- The user turns this by hand, through 320°, to set a mower's cutting height. A strong hand applies 2.5 N·m against the end stop.
- Datum: the upper end of the spindle, z up.
- The spindle tapers from 11.8 mm across at z = -34 to 11.1 at z = -1. A flat runs along it, 4.57 mm from the axis at the lower of these heights and 4.24 at the upper.
- The knob goes on from above. Then a cover comes over it, with a 53.4 mm opening in a scale plate from z = 11.2 to 14. It must not be possible to pull the knob out.
- The scale has nine marks, 40° apart, one for each cutting height. At each height the spindle's flat faces one of them.
- The spindle's bearing ends at z = -40.7.
- Sun, rain, gloves.
- 100,000 a year.

The cover that goes on last can do the holding. A flange of 29 mm radius lies under the scale plate, whose opening has a radius of 26.7, so the knob is captive without a screw.

It is moulded in ASA for sun and rain. The grip is a bar 48 mm long and 11 mm wide at its foot, standing in a dish. At 2.5 N·m each end of the bar takes about 52 N. The bar is cored from below to side walls of about 2.5 mm, because a solid one would sink. Between the pockets two webs of 5 to 6 mm remain, above the tube's wall, and these can still leave sinks in the bar's sides. The sides therefore have a fine matt grain, which hides shallow sinks; their draft of 1.5° allows it.

A tube 36 mm long reaches down over the spindle, tapered like it, with about 0.2 mm of play. A key inside bears on the flat over some 33 mm. The torque presses on one half of that face, with a peak near 17 MPa, well within what ASA carries. A key only 10 mm long would see 56 MPa and yield.

Without a drain, the dish would keep up to 14 ml of rain, 12 mm deep. Its floor has two 8 mm holes, one on each side of the bar and 15 mm from the axis, where they clear the tube by 1.5 mm. Surface tension holds water up in a small hole: with 4 mm holes some 5 mm could stay in the dish, with 8 mm holes less than 2 mm. The water falls outside the tube, into the space that the gap round the knob lets rain into anyway.

With both ends of the bar alike, the user couldn't see at a glance which one points to the set height. The end on the key's side, which faces the mark, has a groove along its top, 1.2 mm wide and 0.4 mm deep.

The part in FreeCAD (millimetres):

```python
"""Knob, about the z axis. The spindle's upper end, the brief's datum, lies at z = 265 here."""

import math
import FreeCAD as App
import Part
from FreeCAD import Vector

WALL = 2.8  # outer panels
THIN = 2.0  # small mouldings and ribs
DRAFT = 1.0
DIAL_TOP = 284.5
SCALE_Z = 279
KNOB_R = 26
KNOB_FLANGE_Z = 273.6
SPINDLE_FLAT = 4.3
SPINDLE_D = 12
KNOB_FOOT = 230


def outline(points, radii):
    """A closed wire through the points, each corner rounded to its radius."""
    ends, edges = [], []
    for k, corner in enumerate(points):
        before = (corner - points[k - 1]).normalize()
        after = (points[(k + 1) % len(points)] - corner).normalize()
        turn, r = before.getAngle(after), radii[k]
        reach = r * math.tan(turn / 2)
        middle = corner + (after - before).normalize() * (r / math.cos(turn / 2) - r)
        ends.append((corner - before * reach, middle, corner + after * reach))
    for k, (start, middle, end) in enumerate(ends):
        edges.append(Part.makeLine(ends[k - 1][2], start))
        if radii[k]:
            edges.append(Part.Arc(start, middle, end).toShape())
    return Part.Wire(edges)


def oblong(centre, size, radius, z):
    points = [Vector(centre[0] + a * size[0] / 2, centre[1] + b * size[1] / 2, z)
              for a, b in ((-1, -1), (1, -1), (1, 1), (-1, 1))]
    return outline(points, [radius] * 4)


def block(centre, size, radius, foot, tip, draft=DRAFT):
    """An oblong at height foot, drawn to height tip and narrowing by the draft."""
    inset = abs(tip - foot) * math.tan(math.radians(draft))
    small = (size[0] - 2 * inset, size[1] - 2 * inset)
    return Part.makeLoft([oblong(centre, size, radius, foot),
                          oblong(centre, small, max(radius - inset, 0), tip)], True, True)


def turned(points, at=(0, 0)):
    """A round piece, from points (r, z) or (r, z, corner radius) of half its section."""
    wire = outline([Vector(p[0], 0, p[1]) for p in points], [p[2] if len(p) > 2 else 0 for p in points])
    solid = Part.Face(wire).revolve(Vector(0, 0, 0), Vector(0, 0, 1), 360)
    return solid.translated(Vector(at[0], at[1], 0))


top, floor, flange = SCALE_Z, SCALE_Z - 12, KNOB_FLANGE_Z

# a dish whose flange lies under the scale ring
knob = turned([(0, floor - THIN), (KNOB_R - 3, floor - THIN, 3), (KNOB_R - 0.5, flange), (KNOB_R + 3, flange),
               (KNOB_R + 3, flange + 1.9), (KNOB_R + 0.1, flange + 1.9), (KNOB_R, top), (KNOB_R - 1.8, top),
               (KNOB_R - 4.5, floor, 2), (0, floor)])

grip = block((0, 0), (48, 11), 2, floor - 1, DIAL_TOP + 0.5, draft=1.5)
grip = grip.makeChamfer(1, [e for e in grip.Edges if e.CenterOfMass.z > DIAL_TOP])
knob = knob.fuse(grip).removeSplitter()  # its sides have a fine matt grain, which hides shallow sinks

pockets = [block((x, 0), (11, 6), 1, floor - 3, DIAL_TOP + 0.5 - WALL, draft=1) for x in (-15, 15)]
pockets.append(block((-0.2, 0), (8.8, 6), 1, floor - 3, DIAL_TOP + 0.5 - WALL, draft=1))
knob = knob.cut(pockets)

sleeve = turned([(SPINDLE_D / 2 + 0.1, KNOB_FOOT), (SPINDLE_D / 2 + 3.1, KNOB_FOOT),
                 (SPINDLE_D / 2 + 3.45, floor - 1), (SPINDLE_D / 2 - 0.28, floor - 1)])
knob = knob.fuse(sleeve).removeSplitter()

key = [(SPINDLE_FLAT + 0.4, KNOB_FOOT + 1), (6.6, KNOB_FOOT + 1), (6.6, floor - 1), (SPINDLE_FLAT + 0.05, floor - 1)]
key = Part.Face(Part.makePolygon([Vector(x, -4.6, z) for x, z in key + key[:1]])).extrude(Vector(0, 9.2, 0))
knob = knob.fuse(key).removeSplitter()  # bears on the spindle's flat

# a drain on each side of the bar, and a groove on the end that points to the set height
drains = [turned([(0, floor - 3), (4, floor - 3), (4.1, floor + 1), (0, floor + 1)], (0, y)) for y in (-15, 15)]
groove = block((16.5, 0), (17, 1.2), 0, DIAL_TOP + 1, DIAL_TOP + 0.1)
knob = knob.cut(drains + [groove])

result = knob.removeSplitter()
Part.show(result)
```
